Removable near cheek of a robot's upper arm; 500 a year, coolant splash. Origin: elbow axis, arm's middle plane; x forward, z up, y outward.

- Arm: joint at y 48, above z −242. M5 threads (−48, −137), (6, −142), (−54, −182), (12, −186), (−69, −235), (27.5, −235); 5 mm dowels (−68, −212), (26, −212).
- Elbow: face at y 57, bearing 60 × 78 × 10 flush in it. The far side locates it sideways.
- Stop pin 10 × 24 at z −52, inner end at y 50, 3.4 kN across.
- An 18 mm harness enters at (−21, −190), climbs outside the cheek, is clipped, and leaves through the elbow axis.
- Cover: at y 78, radius 63 about the axis, 59 about (−20, −160); M4 down/across that line: −35/±46, 42/±56.5, 115/±54.8, 192/±44.
- Rubber plug, a D 13.8 wide, 13.8 high and 6 thick, flat side down, glued in at the lower edge at x −21, its outside at y 62.
- Zero gauge, from the front: two 3 mm pins at z −36, one in the elbow at y 49, one in the cheek at y 63.
- Elbow 65° down: the forearm sweeps radius 77 about a line 35 above the axis, from 115 out.

The cheek is a dished plate with a hub. I sand-cast it in A356 on its joint face and machine both sides.

Its floor is 9 mm thick, from y 59 to 68, and clears the elbow by 2 mm. A rim out to y 78 carries the cover, and the harness runs in the hollow between. It enters by a window 42 by 52 mm and leaves through a 48 mm bore in the bearing's journal. The inner side is scooped for the forearm's sweep.

The journal is 59.98 mm, and its shoulder stays 0.6 mm off the bearing, so the far side alone locates the elbow.

The stop pin sits 15 mm deep in a boss, with a 4 mm vent behind it that lets air out and a punch in. At 3.4 kN, 13 mm from the seat's middle, pressure at the seat's mouth reaches about 140 MPa. That is high for cast aluminium and needs a test.

The part in CadQuery (millimetres):

```python
"""Side support, drawn in the upper arm's frame: the origin is on the shoulder axis, 440 below the elbow axis (J3), and outward is -y."""

import math
import cadquery as cq

UPPER_ARM = 440
ELBOW_OFFSET = 35
TRAVEL = {"J1": (-170, 170), "J2": (-130, 96), "J3": (-65, 165), "J4": (-170, 170), "J5": (-120, 120), "J6": (-360, 360)}
DRAFT = math.tan(math.radians(1.2))  # the links' castings taper from their parting, mostly at y = 0
STOCK = 2.5  # on faces of castings that are machined
LEAD = 0.5  # lead-in chamfers
PUSH = 0.02
FLOAT = 0.6
PITCH = {3: 0.5, 4: 0.7, 5: 0.8, 6: 1.0, 8: 1.25, 20: 1.5}  # M20 is a fine thread
CLEAR = {3: 3.4, 4: 4.5, 5: 5.5, 6: 6.6, 8: 9}
ZERO_D, ZERO_DEEP = 3, 2.5  # a pair of reamed holes across each joint takes a two-pin gauge at zero


def polar(r, angle, at=(0, 0)):
    t = math.radians(angle)
    return (at[0] + r * math.cos(t), at[1] + r * math.sin(t))


def rect(x0, x1, y0, y1, r):
    """The outline of a rectangle with round corners."""
    return [(x1 - r, y0 + r, r), (x1 - r, y1 - r, r), (x0 + r, y1 - r, r), (x0 + r, y0 + r, r)]


J3_BEARING = (60, 78, 10)
CLIP_LEG = 7
CHEEK_CLIP = (330, 18)
CHEEK_RUN_X = -21
CHEEK_CLIP_Y = -74
ARM_PLUG = (15, 14)
PLUG_T = 6
SHANK = [  # z, back, front, half width, corner radius
    (0, -77, 66, 62, 13), (40, -78, 66, 62, 13), (75, -79, 50, 62, 13), (115, -79.5, 42, 62, 13), (160, -79, 37.5, 62, 13),
    (198, -78, 36.5, 62, 13), (225, -77.5, 36, 66, 17), (255, -77.5, 37, 74, 22), (290, -76, 38.5, 76, 22),
]
CHEEK_R, CHEEK_LOW_R, CHEEK_LOW, CHEEK_BEVEL = 63, 59, (-20, 280), 2
CHEEK = [(0, UPPER_ARM, CHEEK_R), (*CHEEK_LOW, CHEEK_LOW_R)]
CHEEK_TILT = math.degrees(math.atan2(-CHEEK_LOW[0], UPPER_ARM - CHEEK_LOW[1]))
CHEEK_IN = 59
CHEEK_OUT = 78
CHEEK_RIM = 10
CHEEK_FLOOR = 68
CROTCH = [(98, 262, 8), (98, 530, 8), (-120, 530, 8), (-120, 262, 8), (-48, 301, -20), (0, 295, -26), (48, 266, 4)]
SEAM_Z = 198
SEAM_Y = -48
SUPPORT_SCREWS, SUPPORT_SEAT = [(-48, 303), (6, 298), (-54, 258), (12, 254)], -64
SUPPORT_DOWELS, SUPPORT_WINDOW = [(-68, 228), (26, 228)], rect(-42, 0, 240, 292, 10)
SEAM_SCREWS, SEAM_SCREW_SEAT, ARM_PLUG_X = [(-69, 205, 225), (27.5, 205, -45)], -52, -21
ARM_COVER_SCREWS = [(-35, 46, 127), (42, 56.5, 90), (115, 54.8, 90), (192, 44, 55)]  # down the cheek from J3, across it, the way its notch opens
SWEEP_R = 77.5  # crotch and cheeks are scooped so that the forearm can turn with the elbow folded
J3_STOP_R = 52
J3_STOP_PIN = (10, 24)
J3_STOP_OUT = 9
J3_STOP_VENT = 4  # the pin is caught between the floors of its seat and of the groove in the elbow that it runs in; a hole behind it lets the air out and a punch in
J3_ZERO_Y = (-49, -63)
J3_ZERO_Z = -36
FORE_Y = 57
ELBOW_FRONT = 114
TAPER_X = 320


def contour(y, circles, grow=0):
    """The outline round circles (x, z, radius) at a place on y, larger by grow all round."""
    sketch = cq.Workplane("XZ", origin=(0, y, 0))
    wheels = grown(circles, grow)
    if len(wheels) == 1:
        x, z, r = wheels[0]
        return sketch.moveTo(x, z).circle(r)

    def on(wheel, t):
        return (wheel[0] + wheel[2] * math.cos(t), wheel[1] + wheel[2] * math.sin(t))

    pairs = list(zip(wheels, wheels[1:] + wheels[:1]))
    normals = [math.atan2(b[1] - a[1], b[0] - a[0]) - math.acos((a[2] - b[2]) / math.dist(a[:2], b[:2])) for a, b in pairs]
    sketch = sketch.moveTo(*on(wheels[0], normals[-1]))
    for (a, b), start, end in zip(pairs, normals[-1:] + normals, normals):
        sweep = (end - start) % math.tau if a[2] > 0 else -((start - end) % math.tau)
        sketch = sketch.threePointArc(on(a, start + sweep / 2), on(a, end)).lineTo(*on(b, end))
    return sketch.close()


def grown(circles, by):
    return [(x, y, r + by) for x, y, r in circles]


def prism(circles, start, end):
    """An outline extruded from one place on y to another."""
    return contour(start, circles).extrude(start - end)


def slab(circles, levels):
    """An outline lofted along y through levels (place, growth)."""
    return cq.Workplane(obj=cq.Solid.makeLoft([contour(y, circles, grow).val() for y, grow in levels], True))


def turned(profile, spot):
    """A profile of (radius, y) revolved about an axis along y through a spot."""
    return cq.Workplane("XY", origin=(spot[0], 0, spot[1])).polyline(profile).close().revolve(360, (0, 0, 0), (0, 1, 0))


def drill(spots, d, start, end):
    """Flat-ended holes from one place on y to another."""
    return cq.Workplane("XZ", origin=(0, start, 0)).pushPoints(spots).circle(d / 2).extrude(start - end)


def blind_hole(spot, at, way, d, depth, core, drilled):
    """A tapped or reamed hole with its drill's point; way is 1 into +y, -1 into -y."""
    profile = [(0, 0), (d / 2, 0), (d / 2, depth), (core / 2, depth), (core / 2, drilled), (0, drilled + 0.3 * core)]
    return turned([(r, at + way * deep) for r, deep in profile], spot)


def tap(spot, at, d, depth):
    return blind_hole(spot, at, 1, d, depth, d - PITCH[d], depth + 2.5 * PITCH[d])


def plug_outline(x, z, size):
    """A D that stands on z."""
    w, h = size
    return [(x + w / 2 - 1, z - 5, 1), (x, z + h - w / 2 + 1, w / 2 - 1), (x - w / 2 + 1, z - 5, 1)]


def on_cheek(down, across=0):
    """The x and z of a spot that lies so far down the cheek from J3."""
    return polar(across, -CHEEK_TILT, polar(down, -90 - CHEEK_TILT, (0, UPPER_ARM)))


def shank_section(z, back, front, half, radius):
    lean = half * DRAFT / 2
    points = [(front + lean, 0), (front - lean, half), (back + lean, half), (back - lean, 0), (back + lean, -half), (front - lean, -half)]
    section = cq.Face.makeFromWires(cq.Wire.makePolygon([cq.Vector(x, y, 0) for x, y in points], close=True))
    section = section.fillet2D(radius, [v for v in section.Vertices() if abs(v.Center().y) > 1])
    return section.outerWire().moved(cq.Location(cq.Vector(0, 0, z)))


def arm_skin():
    """Shank and both cheeks, before the fork is cored out."""
    side = CHEEK_OUT + STOCK
    shank = cq.Workplane(obj=cq.Solid.makeLoft([shank_section(*row) for row in SHANK]))
    return shank.union(slab(CHEEK, [(-side, 0), (0, side * DRAFT), (side, 0)]))


def forearm_sweep():
    """The room in which the forearm turns when J3 is at the low end of its travel."""
    r, x, ramp = SWEEP_R, ELBOW_FRONT + 1, SWEEP_R - CHEEK_IN + 1
    return (
        cq.Workplane("XY", origin=(0, 0, ELBOW_OFFSET))
        .polyline([(x - ramp, 0), (x - ramp, r - ramp), (x, r), (TAPER_X, r), (TAPER_X, 0)])
        .close()
        .revolve(360, (0, 0, 0), (1, 0, 0))
        .rotate((0, 0, 0), (0, 1, 0), -TRAVEL["J3"][0])
        .translate((0, 0, UPPER_ARM))
    )


def cheek_pocket():
    """The hollow under an arm cover."""
    pocket = slab(CHEEK, [(-CHEEK_FLOOR, -CHEEK_RIM - 0.3), (-CHEEK_OUT - 5, -CHEEK_RIM + 0.2)])
    return pocket.faces(">Y").edges().fillet(2.5)


def crotch_gap(start):
    """The fork's gap, from start to a cheek; it bevels the cheek's inner edge."""
    beyond = -CHEEK_IN - CHEEK_BEVEL - 1
    return prism(CROTCH, start, beyond).cut(slab(CHEEK, [(-CHEEK_IN, -CHEEK_BEVEL), (beyond - 1, 2)]))


CHEEK_SCREWS = [on_cheek(down, side * across) for down, across, _ in ARM_COVER_SCREWS for side in (1, -1)]
CHEEK_CLIP_SPOT = (CHEEK_RUN_X + CHEEK_CLIP[1] / 2 + CLIP_LEG, CHEEK_CLIP[0])
J3_STOP_SPOT = (0, UPPER_ARM - J3_STOP_R)


def side_support_outside():
    return arm_skin().intersect(slab(rect(-150, 150, SEAM_Z + 0.5, 600, 3), [(SEAM_Y + STOCK, 0.2), (-100, -0.9)]))


def side_support_room():
    spigot = (0, UPPER_ARM)
    return (
        crotch_gap(SEAM_Y + 5)
        .cut(prism([(*spigot, J3_BEARING[0] / 2 + 3)], -CHEEK_IN - 1, SEAM_Y + 6))
        .union(forearm_sweep())
        .union(cheek_pocket())
        .cut(slab([(*J3_STOP_SPOT, 11)], [(-CHEEK_FLOOR + 1, 0.5), (-CHEEK_OUT + 2, 0)]))
        .cut(slab([(*CHEEK_CLIP_SPOT, 8), (CHEEK_RUN_X, CHEEK_CLIP[0], 7)], [(-CHEEK_FLOOR + 1, 0.5), (CHEEK_CLIP_Y - 1.5, 0)]))
        .union(turned([(0, -72), (29, -72), (29, -CHEEK_FLOOR), (24, -63), (24, SEAM_Y + 5), (0, SEAM_Y + 5)], spigot))
        .union(prism(SUPPORT_WINDOW, -72, SEAM_Y + 5))
    )


casting = side_support_outside().cut(side_support_room())

# joint face
casting = casting.cut(prism([(0, UPPER_ARM, 45), (-85, 310, 12), (-85, 195, 12), (45, 195, 12), (45, 310, 12)], SEAM_Y, SEAM_Y + STOCK + 1))

# bearing spigot
casting = casting.cut(
    cq.Workplane("XZ", origin=(0, -FORE_Y - FLOAT, UPPER_ARM))
    .circle(52)
    .circle((J3_BEARING[0] - PUSH) / 2)
    .extrude(-(FORE_Y + SEAM_Y + 2))
)

# J3 stop pin and its vent
pin_r, pin_floor = J3_STOP_PIN[0] / 2, -CHEEK_IN - J3_STOP_PIN[1] + J3_STOP_OUT
casting = casting.cut(
    turned([(0, -CHEEK_IN), (pin_r + LEAD, -CHEEK_IN), (pin_r, -CHEEK_IN - LEAD), (pin_r, pin_floor), (0, pin_floor)], J3_STOP_SPOT)
)
casting = casting.cut(drill([J3_STOP_SPOT], J3_STOP_VENT, -CHEEK_IN, -CHEEK_OUT))

# dowels
for spot in SUPPORT_DOWELS:
    casting = casting.cut(blind_hole(spot, SEAM_Y, -1, 5, 7, 4.8, 8))

# screws and seam screws
casting = casting.cut(drill(SUPPORT_SCREWS, CLEAR[5], SEAM_Y, SUPPORT_SEAT - 1))
casting = casting.cut(drill([(x, z) for x, z, _ in SEAM_SCREWS], CLEAR[5], SEAM_Y, SEAM_SCREW_SEAT - 1))

# cover face
casting = casting.cut(prism(grown(CHEEK, 3), -CHEEK_OUT, -CHEEK_OUT - STOCK - 1))

# screws' heads
casting = casting.cut(drill(SUPPORT_SCREWS, 10, -CHEEK_FLOOR - 2, SUPPORT_SEAT))

# seam screws' heads: round-ended slots from each spot outward
for x, z, angle in SEAM_SCREWS:
    casting = casting.cut(prism([(x, z, 5.5), (*polar(16.5, angle, (x, z)), 5.5)], SEAM_SCREW_SEAT, SEAM_SCREW_SEAT - 16))

# plug notch
plug_y = -SHANK[0][3] + PLUG_T
casting = casting.cut(prism(plug_outline(ARM_PLUG_X, SEAM_Z + 0.5, ARM_PLUG), plug_y, plug_y - PLUG_T - 5))

# harness clip's seat
clip_seat = rect(CHEEK_RUN_X - 14, CHEEK_CLIP_SPOT[0] + 14, CHEEK_CLIP[0] - 14, CHEEK_CLIP[0] + 14, 8)
casting = casting.cut(prism(clip_seat, CHEEK_CLIP_Y, CHEEK_CLIP_Y - 2))

# cover screws
for spot in CHEEK_SCREWS:
    casting = casting.cut(tap(spot, -CHEEK_OUT, 4, 8.5))

# harness clip's screw
casting = casting.cut(tap(CHEEK_CLIP_SPOT, CHEEK_CLIP_Y, 4, 7.5))

# zero hole: it is drilled from a little over a cast face, so that it breaks out cleanly
zero_x = CHEEK_R + J3_ZERO_Z * math.tan(math.radians(CHEEK_TILT)) + 0.5
zero_r = ZERO_D / 2
casting = casting.cut(
    cq.Workplane("XY", origin=(0, J3_ZERO_Y[1], UPPER_ARM + J3_ZERO_Z))
    .polyline([(zero_x + 1, 0), (zero_x + 1, zero_r), (zero_x - ZERO_DEEP, zero_r), (zero_x - ZERO_DEEP - 0.6 * zero_r, 0)])
    .close()
    .revolve(360, (0, 0, 0), (1, 0, 0))
)

result = casting
```
